- Covers three infrared range sensors that watch the floor ahead of a robot for stairs.
- It closes an opening in the front skirt: a trapezium 220 wide at z = 219, 190 wide at its top, z = 245, top corners of 5. Heights are from the floor.
- The skirt there is 246 from the robot's axis at z = 232 and leans back about 13.5°. The window should lie flush with it.
- Behind the opening a frame offers a ledge 3 wide along the top and both ends. It lies about 3.15 under the skirt's outer face.
- Below z = 219 lies a scanner's slot, which must stay free.
- The sensors look 25° downward, at 0 and ±20° from straight ahead.
- From outside, the sensors should not be seen.
- Wiped daily, bumped by luggage now and then. 150 a year.

Smoked acrylic that passes infrared hides the sensors and lets them see. I use 3 mm sheet, laser-cut flat and then bent hot, so it keeps its curve without straining the glue.

The skirt curves both ways, but the window is only 25 mm high. Over that height the second curve amounts to a few tenths of a millimetre, so one bend is enough: a cylinder of 251 mm radius on an axis leaning 13.5°. A doubly curved pane would need a forming tool for a difference nobody sees.

The outline is the opening's, drawn in by 0.15 mm for glue. Its lower edge stops at z = 220 on the outer face. The edge is square to the leaning sheet, so it drops 3 × sin 13.5° = 0.7 mm toward the inner face, and there it stays 0.3 mm above the scanner's slot. The window is about 218 wide below and 190 above. The top corners follow the opening, and the lower ones are only broken, at 0.8 mm.

CAD program (FreeCAD, mm):

```python
"""Skirt window."""

import math

import FreeCAD as App
import Part
from FreeCAD import Vector

BOND = 0.15  # glue line
SLOT_Z1 = 219
BROW_W0, BROW_W1, BROW_Z = 220, 190, 245  # the opening above the scanner's slot: widths at SLOT_Z1 and at the top, height of the top
PANE_T = 3
SKIRT_PANE = (245.8, 232, 13.5, 251)
FRONT = App.Rotation(Vector(1, 0, 0), 90)


def prism(face, rotation, start, end):
    """A face drawn on XY, turned by rotation and drawn out from start to end along its normal."""
    normal = rotation.multVec(Vector(0, 0, 1))
    placed = face.transformed(App.Placement(normal * start, rotation).toMatrix())
    return placed.extrude(normal * (end - start))


def rounded(points, radii):
    """A polygon with one corner radius for each corner."""
    points = [Vector(x, y, 0) for x, y in points]
    corners = []
    for i, (point, radius) in enumerate(zip(points, radii)):
        back = (points[i - 1] - point).normalize()
        ahead = (points[(i + 1) % len(points)] - point).normalize()
        half = back.getAngle(ahead) / 2
        middle = (back + ahead).normalize()
        reach = radius / math.tan(half)
        corners.append((
            point + back * reach,
            point + middle * (radius / math.sin(half) - radius),
            point + ahead * reach,
        ))
    edges = []
    for i, (start, middle, end) in enumerate(corners):
        edges.append(Part.Arc(start, middle, end).toShape())
        edges.append(Part.LineSegment(end, corners[(i + 1) % len(corners)][0]).toShape())
    return Part.Face(Part.Wire(edges))


def brow_outline(bottom, inset=0.0):
    slope = (BROW_W0 - BROW_W1) / 2 / (BROW_Z - SLOT_Z1)
    low, high = BROW_W0 / 2 + slope * (SLOT_Z1 - bottom) - inset * 1.15, BROW_W1 / 2 - inset * 0.6
    return rounded([(-low, bottom), (low, bottom), (high, BROW_Z - inset), (-high, BROW_Z - inset)], (0.8, 0.8, 5 - inset, 5 - inset))


def facing(radius, z, dip=0.0):
    """A place at the front, whose z looks outward and dip degrees down."""
    return App.Placement(Vector(0, -radius, z), App.Rotation(Vector(1, 0, 0), 90 + dip))


def pane_drum(pane):
    """The cylinder on which a window is bent."""
    reach, z, lean, radius = pane
    # the seam lies at the back, away from the window
    turn = App.Rotation(Vector(1, 0, 0), -90) * App.Rotation(Vector(0, 0, 1), 90)
    drum = Part.makeCylinder(radius, 120)
    drum.Placement = facing(reach, z, -lean) * App.Placement(Vector(0, -60, -radius), turn)
    return drum


def pane_face(pane, edge):
    """A window's outer face."""
    block = pane_drum(pane).common(prism(edge, FRONT, 150, 300))
    return min((f for f in block.Faces if isinstance(f.Surface, Part.Cylinder)), key=lambda f: f.CenterOfMass.y)


pane = SKIRT_PANE
edge = brow_outline(SLOT_Z1 + 1, BOND)

window = pane_face(pane, edge).makeOffsetShape(-PANE_T, 1e-5, fill=True)

result = window
Part.show(result)
```
